- A handle by which a person, often gloved, lifts an instrument housing off a rover.
- It stands upright on the housing's flat roof, which is 4 mm thick and has one 6.6 mm hole. The fixing can be reached only from inside the housing, where an M6 screw has 12 mm left to enter the handle.
- The hand pulls with up to 50 N, upward or sideways, anywhere along the handle.
- It is used outdoors in dust and showers and must have no sharp edges.
- Two are made a year.

A round handle on a single hole needs no alignment, so I turn it from 6061 bar and anodise it. The grip is 32 mm in diameter and the body 63 mm tall, with chamfered edges. Below the grip a neck of 20 mm diameter, 10 mm high, forms the foot. A small pip, 2 mm high, finishes the top. Left plain, its upper rim, 4 mm across, would miss the need for no sharp edges, so it is rounded to a radius of 0.5 mm.

The worst case is 50 N sideways at the top. It tips the handle over the edge of its foot, 10 mm from the screw: 50 x 63 / 10 = 315 N in the M6 screw, far below what tightening puts into it. The foot therefore stays closed on the roof.

The thread is 16 mm deep, so 12 mm of screw enters without reaching the bottom.

CAD program (build123d, mm):

```python
"""Post. The payload's handle."""

import math
from build123d import *

POST_R = 16
POST_NECK = 10
POST_H = 63
THREAD_PITCH = {3: 0.5, 4: 0.7, 5: 0.8, 6: 1.0, 8: 1.25}
DOWN = (Align.CENTER, Align.CENTER, Align.MAX)
X = Vector(1, 0, 0)
Z = Vector(0, 0, 1)


def under(z=0):
    """The face at z seen from below; its points are given as seen from above."""
    return Plane((0, 0, z), X, -Z)


def spots(face, points):
    flip = -1 if face.z_dir.Z < -0.999 else 1
    return Locations(*[face.location * Pos(x, flip * y) for x, y in points])


def drill(face, points, d, depth):
    with spots(face, points):
        Cylinder(d / 2, depth, align=DOWN, mode=Mode.SUBTRACT)


def tap(face, points, size, grip):
    """Blind threads for screws that go in by grip."""
    drill(face, points, size, math.ceil(grip + 3 * THREAD_PITCH[size] + 0.3))


def turn(profile, mode=Mode.ADD):
    """Revolves (radius, z) points about Z."""
    with BuildSketch(Plane.XZ) as half:
        with BuildLine():
            Polyline(*profile, close=True)
        make_face()
    revolve(half.sketch, Axis.Z, mode=mode)


POST_OUTSIDE = [(POST_NECK, 0), (POST_NECK, 10), (POST_R - 1, 10), (POST_R, 11), (POST_R, POST_H - 1), (POST_R - 1, POST_H), (3, POST_H), (2, POST_H + 2)]

with BuildPart() as post:
    turn([(0, 0), *POST_OUTSIDE, (0, POST_OUTSIDE[-1][1])])
    fillet(post.edges().filter_by(GeomType.CIRCLE).group_by(Axis.Z)[-1], 0.5)  # the pip's upper rim, for bare hands
    tap(under(), [(0, 0)], 6, 12)

result = post.part
```
